Job: a replaceable wear pad on a cart's steel deck, where a crane sets down loads on steel runners. Two per cart, so 80 a year.

From the pad's centre, the deck has four M8 threads at ±35 across and ±57.5 lengthwise. The runner is 100 wide and lies lengthwise over the middle. If it is warped, its full 74 kN can rest on this one pad. The other pads stand 8 mm above the deck, and this one must be level with them. The nearest begins 104 from the centre lengthwise; the deck's edge is 112 away to one side. Nothing may stand above the pad's face. Expect scrapes, dust and some coolant.

The neighbours set the height at 8 mm, so the pad is 8 mm plate. S355 resists dents better than mild steel and costs little more at this size.

It is 160 wide, so a 100 mm runner may sit 30 off its line and still bear fully. The length is 205, which leaves 1.5 mm to the nearest pad. Under the whole 74 kN, and less the countersinks, the mean pressure is 74,000 / 19,400 mm² = 3.8 N/mm², far below yield.

Four countersunk M8 screws hold it. Their countersinks are 18.3 across and about 4.7 deep, which sinks the heads below the face and leaves more than 3 mm of metal under them. The runner can't catch a screw, and a worn pad comes off from above.

The blank is laser-cut with 3 mm corners, then drilled, countersunk, tumbled and powder coated.

The model, in FreeCAD:

```python
"""Long pad."""

import FreeCAD as App
import Part
from FreeCAD import Vector

PAD = 160
LONG_PAD = 205
PAD_T = 8
LONG_PAD_INSET = 45
CLEARANCE = {3: 3.4, 4: 4.5, 5: 5.5, 6: 6.6, 8: 9, 10: 11, 12: 13.5, 16: 17.5}
COUNTERSINK = {4: 9.4, 6: 13.8, 8: 18.3, 10: 22.8}


def grid(width, height, x=0, y=0):
    return [(x + i * width / 2, y + j * height / 2) for j in (-1, 1) for i in (-1, 1)]


LONG_PAD_SCREWS = grid(PAD - 2 * LONG_PAD_INSET, LONG_PAD - 2 * LONG_PAD_INSET)


def holes(shape, top, points, diameter, depth):
    return shape.cut([Part.makeCylinder(diameter / 2, depth, Vector(x, y, top - depth)) for x, y in points])


def countersinks(shape, top, points, size, depth):
    shape = holes(shape, top, points, CLEARANCE[size], depth)
    radius = COUNTERSINK[size] / 2
    return shape.cut([Part.makeCone(0, radius, radius, Vector(x, y, top - radius)) for x, y in points])


length = LONG_PAD
screws = LONG_PAD_SCREWS

plate = Part.makeBox(PAD, length, PAD_T, Vector(-PAD / 2, -length / 2, 0))
corners = [e for e in plate.Edges if e.BoundBox.ZLength > PAD_T / 2]
plate = plate.makeFillet(3, corners)
plate = countersinks(plate, PAD_T, screws, 8, PAD_T)

result = plate.removeSplitter()
Part.show(result)
```
